Four cams on this shaft time the gestures of a clockwork doll. They are mounted in pairs on two hubs, which must come off for repair and go back with timing and place unchanged.

Along the shaft, from the inner face of the outer plate:

- Bearings are reamed 4 mm holes in brass plates 2 mm thick: the outer plate, and a bracket whose near face is at 121.
- A gear wheel with a 5 mm bore sits from 8 to 11 and drives the shaft.
- A middle plate at 39 to 41 has a 7 mm clearance hole.
- The hubs have 6.03 mm bores and are centred at 71 and 111. Each has an M3 set screw in its middle, both on the same bearing.
- Torque is up to 0.27 N m at 4 rpm. A cam at 66 may be pushed sideways with 20 N.
- 100 shafts a year.

Bright C45 bar of 6 mm fits the hubs as drawn, so only the ends need turning. With 20 N at 66 mm the bending moment is 20 × 66 × 55/121 = 600 N mm. That makes about 30 MPa and bends the shaft by about 0.06 mm, little beside cam lifts of millimetres.

The pivots are 3.96 mm and run right through both plates, with 0.2 mm of end play at each shoulder. The gear wheel is pressed on a seat of 5.04 mm against the shoulder at 11. A slightly thinner neck of 4.9 mm before it lets the wheel slide up freely.

Each set screw stands in a flat-bottomed notch, 0.5 mm deep and 3.1 mm long. The flat sets the angle and the notch's ends set the place, so a hub that goes back to its own notch is in time again. Both notches are milled in one set-up, which keeps the two hubs in step.

The model, in CadQuery:

```python
"""Camshaft. Each hub's screw stands in a flat-bottomed notch, which sets both the timing and the lanes of its cams."""

import cadquery as cq

MID_Y = -8
LEG_Y = 20
PLAY = 0.04
PRESS = 0.04
SHAKE = 0.2
LEAD_IN = 0.4  # a small step in diameter is a taper of that length
FRAME_T, OUTER_Y, SPAN, TIE_L = 2, 83, 39, 80
INNER_Y = OUTER_Y - SPAN
BRACKET_Y = INNER_Y - FRAME_T - TIE_L
GREAT = (0.7, 72, -0.4, 3)
GREAT_DEPTH = 8
TAKE_OFF_BORE, CAMSHAFT_D, CAMSHAFT_PIVOT = 5, 6, 4
SHAFT_FLAT = 0.5
EDGE = 0.2

DRUM_DEPTH = GREAT_DEPTH + GREAT[3]
CAMSHAFT_L = OUTER_Y - BRACKET_Y
CAM_HUB_TAP = 3
HUB_DEPTHS, HUB_NOTCH = [OUTER_Y - MID_Y - side * LEG_Y for side in (1, -1)], CAM_HUB_TAP + 0.1

pivot_r = (CAMSHAFT_PIVOT - PLAY) / 2
take_off_r = (TAKE_OFF_BORE - 0.1) / 2
drum_r = (TAKE_OFF_BORE + PRESS) / 2
foot, end = -FRAME_T, CAMSHAFT_L + FRAME_T

shaft = (
    cq.Workplane("XZ")
    .polyline([
        (0, foot),
        (pivot_r - EDGE, foot),
        (pivot_r, foot + EDGE),
        (pivot_r, SHAKE),
        (take_off_r, SHAKE),
        (take_off_r, GREAT_DEPTH - 0.5),
        (drum_r, GREAT_DEPTH - 0.5 + LEAD_IN),
        (drum_r, DRUM_DEPTH),
        (CAMSHAFT_D / 2, DRUM_DEPTH),
        (CAMSHAFT_D / 2, CAMSHAFT_L - SHAKE),
        (pivot_r, CAMSHAFT_L - SHAKE),
        (pivot_r, end - EDGE),
        (pivot_r - EDGE, end),
        (0, end),
    ])
    .close()
    .revolve(360, (0, 0), (0, 1))
)

notches = (
    cq.Workplane("XZ", origin=(0, CAMSHAFT_D / 2, 0))
    .pushPoints([(0, depth) for depth in HUB_DEPTHS])
    .box(CAMSHAFT_D, HUB_NOTCH, 2 * SHAFT_FLAT)
)

result = shaft.cut(notches)
```
